Each trolley wheel runs on a fixed stub axle that stands out from one side plate only. Please design the axle.

Take the plate's inner face as zero. The plate is 12 mm thick. Its hole is 22.2 mm on the idle side and bored to 22 mm on the driven side, where these holes set the gears' centre distance, so the axle must sit closely in them. The wheel's double-row bearing has a 25 mm bore and a 34 mm inner ring, and lies from 26.4 to 47 mm out. It must stay put in both directions, yet come off for service. The wheel's bore around the axle is 45 mm between the bearing and 6.5 mm from the plate.

The rail pushes with 5 kN at 40.5 mm from the plate. The axle doesn't turn. The air is damp. 480 a year.

An overhung axle is only as good as its joint with the plate. The load makes 5 kN × 40.5 mm = 202 N m there. I give the axle a 40 mm collar against the plate and an M20 stud behind it. To keep the whole collar closed the nut must pull about 31 kN, which is 127 MPa in the thread; C45 carries that easily. But if the axle were round all over, nothing would hold it while the nut is tightened with some 120 N m. So the collar has two flats for a spanner, 36 mm across, from its wheel end to 6 mm short of the plate, where it stays round and keeps its whole face. The nut is tightened before the wheel goes on, since the wheel's 45 mm bore leaves a spanner no room.

A 7 mm long pilot of 21.96 mm centres the axle in its hole, since a thread can't hold a gear centre. Toward the wheel the collar tapers to 32 mm, which backs the 34 mm inner ring without touching the outer one. The 24.98 mm seat lets the bearing slide on, and sees 46 MPa at its shoulder. A circlip groove, 23.9 × 1.3, holds the bearing's free side. All but the flats is turned in two chuckings; the flats are milled, and the axle is then zinc-plated. The zinc adds about 0.02 mm to a diameter, so seat and pilot are turned that much under the sizes given here.

The part in FreeCAD (millimetres):

```python
"""Wheel axle. z = 0 is the bearing's free side, 47 mm from the plate's inner face, and z runs toward the plate."""

import FreeCAD as App
import Part
from FreeCAD import Vector

LEAD_IN = 1
SLIP = 0.02  # off a turned shaft that slides into its bore
RAIL_W = 91
TREAD_W = 30
FLANGE_PLAY = 2
WHEEL_X = RAIL_W / 2 + FLANGE_PLAY - TREAD_W
BALL_BORE = 25
BALL_W = 20.6
BALL_SUNK = 7.5
SHAFT_CLIP = (23.9, 1.3, 1.2)
TROLLEY_IN = 72
AXLE_NOSE, AXLE_NECK, AXLE_COLLAR, AXLE_THREAD, AXLE_STUD = 5, 32, 40, 20, 40
AXLE_PILOT, AXLE_PILOT_L = 22, 7  # the plate's hole, and the length of the pilot in it
AXLE_FLATS, AXLE_RIM = 36, 6  # across the collar's spanner flats, and the length that stays round against the plate
AXLE_SHOULDER = TROLLEY_IN - WHEEL_X - BALL_SUNK


def annulus(outer, inner, z, height):
    base = Vector(0, 0, z)
    return Part.makeCylinder(outer / 2, height, base).cut(Part.makeCylinder(inner / 2, height, base))


def turned(*contours):
    """Revolves contours of (diameter, z) about z."""
    points = [Vector(d / 2, 0, z) for contour in contours for d, z in contour]
    profile = Part.Face(Part.makePolygon(points + points[:1]))
    return profile.revolve(Vector(0, 0, 0), Vector(0, 0, 1), 360)


AXLE_SEAT = BALL_BORE - SLIP
AXLE_OUTSIDE = [(BALL_BORE - 2 * LEAD_IN, -AXLE_NOSE), (AXLE_SEAT, LEAD_IN - AXLE_NOSE), (AXLE_SEAT, BALL_W), (AXLE_NECK, BALL_W), (AXLE_NECK, BALL_W + 3),
                (AXLE_COLLAR, BALL_W + 7), (AXLE_COLLAR, AXLE_SHOULDER), (AXLE_PILOT - 2 * SLIP, AXLE_SHOULDER), (AXLE_PILOT - 2 * SLIP, AXLE_SHOULDER + AXLE_PILOT_L - LEAD_IN),
                (AXLE_THREAD, AXLE_SHOULDER + AXLE_PILOT_L), (AXLE_THREAD, AXLE_SHOULDER + AXLE_STUD - 2), (AXLE_THREAD - 4, AXLE_SHOULDER + AXLE_STUD)]


def solid_to_axis(contour):
    return [(0, contour[-1][1]), (0, contour[0][1])]


axle = turned(AXLE_OUTSIDE, solid_to_axis(AXLE_OUTSIDE))
axle = axle.cut(annulus(AXLE_NECK, SHAFT_CLIP[0], -SHAFT_CLIP[1], SHAFT_CLIP[1]))
for x in (-AXLE_FLATS / 2 - AXLE_COLLAR, AXLE_FLATS / 2):  # flats hold the axle while its nut is tightened
    axle = axle.cut(Part.makeBox(AXLE_COLLAR, AXLE_COLLAR, AXLE_SHOULDER - AXLE_RIM - BALL_W, Vector(x, -AXLE_COLLAR / 2, BALL_W)))

result = axle
Part.show(result)
```
